A welding robot's foot has to be fixed to a welding table through a plate. Positions count from the plate's centre.

- Robot foot: Ø200, with M8 bolts at (±60.1, ±60.1) that reach 11.4 mm below its underside, and two Ø8 dowels at (±85, 0) that reach 7 mm down.
- Table: M16 bolts at (±75, ±100), each in an insulating bush with a Ø19 body and a Ø34 rim that rests on the plate.
- An insulating sheet of the plate's outline is bonded underneath. The plate must not touch the bolts.
- It may cover 250 × 280 mm of the table.
- Worst load: an emergency stop, with 433 N m of tilt or of twist about the vertical.
- Dry workshop with spatter; 600 a year.

The foot's bolts reach 11.4 mm down, so 12 mm of steel gives them full thread without a nut that would pierce the insulation. Taking the tilt over the 120 mm between bolt rows, each of two bolts pulls 433 / 0.12 / 2 = 1.8 kN, which M8 threads in S235 carry easily. Twist puts 433 / 0.17 = 2.5 kN on each dowel if friction gives nothing.

The outline is 205 × 240 mm. That leaves 3 mm of plate beyond the bush rims at the ends. The plate is laser-cut, with Ø19.4 holes for the bushes, since a cut hole needs some play. Threads are then drilled and tapped, and the dowel holes reamed 0.02 mm under size for a press fit. The top edge gets a 0.5 mm chamfer because hands and cables pass over it. Blackening slows rust and adds almost no thickness.

The model, in CadQuery:

```python
"""Mounting plate."""

import cadquery as cq

DOWEL_GRIP = 0.02
CUT_PLAY = 0.2
PLATE, PLATE_THICK, PLATE_CORNER, PLATE_EDGE = (205, 240), 12, 6, 0.5
TABLE_PITCH = (150, 200)
TABLE_BUSH = 19
TABLE_HOLE = TABLE_BUSH + 2 * CUT_PLAY
BASE_CIRCLE = 170
BASE_BOLT_M, BASE_BOLT_COUNT, BASE_BOLT_START = 8, 4, 45
BASE_DOWEL_D, BASE_DOWEL_LENGTH, BASE_DOWEL_COUNT = 8, 14, 2

plate = (
    cq.Workplane("XY")
    .box(*PLATE, PLATE_THICK, centered=(True, True, False))
    .edges("|Z")
    .fillet(PLATE_CORNER)
    .faces(">Z")
    .chamfer(PLATE_EDGE)
)

# Table bushes
plate = (
    plate.faces(">Z")
    .workplane(origin=(0, 0, PLATE_THICK))
    .rarray(*TABLE_PITCH, 2, 2)
    .hole(TABLE_HOLE)
)

# Base bolts, threaded right through the plate
plate = (
    plate.faces(">Z")
    .workplane(origin=(0, 0, PLATE_THICK))
    .polarArray(BASE_CIRCLE / 2, BASE_BOLT_START, 360, BASE_BOLT_COUNT)
    .hole(BASE_BOLT_M)
)

# Base dowels, reamed to half their length
plate = (
    plate.faces(">Z")
    .workplane(origin=(0, 0, PLATE_THICK))
    .polarArray(BASE_CIRCLE / 2, 0, 360, BASE_DOWEL_COUNT)
    .hole(BASE_DOWEL_D - DOWEL_GRIP, BASE_DOWEL_LENGTH / 2)
)

result = plate
```
